A spring strut on a palletizing robot has an eye at each end. Each eye swings on a fixed pin, in a spherical roller bearing. The bearing's inner ring must stay in the middle of the pin's journal.

Positions are measured along the pin from its shoulder.

- Pin: shoulder 50 mm across at 0, journal 39.99 mm, nut face at 46 mm.
- Bearing: 40 x 80 x 23 mm, from 11.5 to 34.5 mm. Its inner ring has a flat end land 49 mm across; rollers and cage start outside that.
- Fill the gap on both sides of the bearing with the same part.
- Pass on the nut's clamping force and 1.3 kN along the pin, without tilting the ring.
- Runs in grease; doesn't turn on the pin.
- 2,400 a year.

Both gaps are 11.5 mm, so one plain ring serves both sides. The bore is 40.2 mm: it slides over the 39.99 mm journal by hand and leaves the centring to the bearing.

The outside is 47 mm. That keeps it 1 mm a side inside the ring's 49 mm land, clear of the rollers and cage. With edges broken by 0.5 mm, each face still has about 330 mm² of contact, and 1.3 kN gives only 4 MPa. A clamping force of 30 kN would add about 90 MPa, which C45 takes without hardening.

I turn the ring from bar and grind both faces parallel. Faces out of parallel would take the nut's force on one side, which cocks the inner ring and bends the pin. The rollers themselves would bear a slight tilt, since a spherical roller bearing lines itself up.

The model, in FreeCAD:

```python
"""Eye spacer."""

import FreeCAD as App
import Part
from FreeCAD import Vector

LINK_PIVOT = {"bore": 40, "outside": 68, "width": 19, "half": 32, "seat": 28}  # 32008
SPHERICAL_BEARING = (40, 80, 23)  # 22208: one in each eye lets the strut line itself up


def cone_back(pivot):
    """From an eye's middle to the back of an inner ring."""
    return pivot["half"] - pivot["seat"] + pivot["width"]


def spacer(pivot, length, edge=0.5):
    """The eye spacer is a plain ring that stands on z = 0."""
    d = round(pivot["bore"] + (pivot["outside"] - pivot["bore"]) / 4)
    bore = pivot["bore"] + 0.2
    ring = Part.makeCylinder(d / 2, length).cut(Part.makeCylinder(bore / 2, length))
    rims = [e for e in ring.Edges if isinstance(e.Curve, Part.Circle)]
    return ring.makeChamfer(edge, rims)


result = spacer(LINK_PIVOT, cone_back(LINK_PIVOT) - SPHERICAL_BEARING[2] / 2)
Part.show(result)
```
